We need the piece that carries heat from a network controller to its heat sink. The controller's lid is flat, 21 mm square, and gives off 13 W. Above it lies the flat aluminium base of the sink, much larger than the lid. Four springs press the two together with 36 N in total, and the sink is free to settle at whatever height the piece gives it, up to 1 mm over the lid.

The piece may cost no more than 10 °C between lid and sink. It has to take up small errors in flatness and tilt. It must stay on the sink while the sink is turned over and set down, and come away with it in a repair. Nothing may hang over the lid's edge. Quantity: 100,000 a year.

Two hard faces under a light load touch only at high spots, so the piece has to be soft. I choose ceramic-filled silicone sheet, tacky on one side so that it stays on the sink.

It is 20 mm square, which leaves 0.5 mm of lid bare all round for the pad to spread as it is squeezed. The pressure is 36 N / 400 mm² = 0.09 MPa, so a soft grade is needed.

Thickness is a trade between heat and flatness. At 3 W/mK, 0.5 mm costs 13 x 0.0005 / (3 x 0.0004) = 5.4 °C. A 1 mm pad would cost 10.8 °C and miss the limit. Half a millimetre still leaves some depth to take up tilt.

The pads are kiss-cut from sheet on a liner. The corners have a 0.8 mm radius, which suits the cutting rule and gives no sharp point to lift.

The part in FreeCAD (millimetres):

```python
"""Thermal pad."""

import FreeCAD as App
import Part
from FreeCAD import Vector

PAD_W, PAD_T = 20, 0.5
LABEL_R = 0.8
length = PAD_W
width = PAD_W
thickness = PAD_T

pad = Part.makeBox(length, width, thickness, Vector(-length / 2, -width / 2, 0))
vertical_edges = [
    e for e in pad.Edges
    if abs(e.Vertexes[0].Z - e.Vertexes[1].Z) > thickness / 2
]
result = pad.makeFillet(LABEL_R, vertical_edges)

Part.show(result)
```
